Shared work suits get reset for a new wearer every shift, so people need to see at a glance where the height straps stand. Each suit has two of these straps: black webbing, 38 mm wide and 1.5 mm thick. We want three marks at a pitch of 34 mm on each strap's tail, and three more on the run beneath it, which makes twelve a suit and 3,600 a year.

The straps are drawn through ladder locks with slots 4 mm high and 39 mm wide, so the marks go through too and mustn't snag, peel or wear away. Light is poor, and the straps get wet and dirty.

Print would be the cheapest mark, but it would rub off on the lock's bars. A sewn-on strip of polyester tape lasts as long as the strap. Orange stands out on black webbing in poor light.

The tape is 0.5 mm thick, so strap and mark together are 2 mm in a 4 mm slot and pass without catching. Each strip lies across the strap and is 34 mm long, which leaves 2 mm of bare webbing at either edge; its ends stay away from the lock's cheeks. Along the strap it measures only 4 mm. That reads as a line, a small part of the 34 mm pitch, and stays flexible where the strap turns round a bar.

Thousands of identical small rectangles nest well on a laser, which also seals their edges. A strip this narrow has no room for a turned hem.

The part in CadQuery (millimetres):

```python
"""Size mark."""

import cadquery as cq

TAPE = 0.5
MARK = (34, 4)

result = cq.Workplane("XY").box(MARK[0], MARK[1], TAPE, centered=(True, False, True))
```
